A brass piston runs in a honed aluminium bore of 12 mm. The two metals must not touch, so the piston needs a guide ring beside its seal.

The piston is 11.8 mm across. Its groove for your ring is 2 mm wide with a root diameter of 10.4 mm, and the piston is one piece, so the ring has to get over the edge. The side load is about 10 N. Stroke speed is 5 to 6 mm/s, in hydraulic oil, outdoors. The ring is not a seal, and oil should pass it freely. Each crane has two such pistons, which makes 80 rings a year.

Acetal slides well on aluminium in oil and springs back after being opened, so a slit acetal ring can be snapped over the piston's edge. Opening it from 10.4 to 11.8 mm inside bends its 0.775 mm wall by roughly 1 %, which acetal takes without a set.

Outside it is 11.95 mm, 0.05 mm under the bore. Inside it is 10.4 mm and rests on the groove's root, so it carries the piston. The brass, with 0.1 mm all round, stays clear of the bore. At 1.9 mm wide it has 0.1 mm of play in the groove, and 10 N over 12 × 1.9 mm is only 0.4 MPa.

The slit is 1 mm. It lets oil through and gives the ring room to grow when warm. The ring is turned from rod and then slit, with a 0.2 mm chamfer on one outer edge.

The part in FreeCAD (millimetres):

```python
"""Boom wear ring."""

import FreeCAD as App
import Part
from FreeCAD import Vector

BOOM_BORE = 12
BORE_PLAY = 0.05
WEAR_DEPTH = 0.8
WEAR_W = 1.9
WEAR_SLIT = 1

bore = BOOM_BORE
chamfer = 0.2  # on one outer edge
r_out = (bore - BORE_PLAY) / 2
r_in = bore / 2 - WEAR_DEPTH
z0, z1 = -WEAR_W / 2, WEAR_W / 2

section = Part.Face(Part.makePolygon([
    Vector(r_in, 0, z0),
    Vector(r_in, 0, z1),
    Vector(r_out - chamfer, 0, z1),
    Vector(r_out, 0, z1 - chamfer),
    Vector(r_out, 0, z0),
    Vector(r_in, 0, z0),
]))
ring = section.revolve(Vector(0, 0, 0), Vector(0, 0, 1), 360)
slit = Part.makeBox(bore, WEAR_SLIT, 2 * WEAR_W, Vector(0, -WEAR_SLIT / 2, -WEAR_W))

result = ring.cut(slit)
Part.show(result)
```
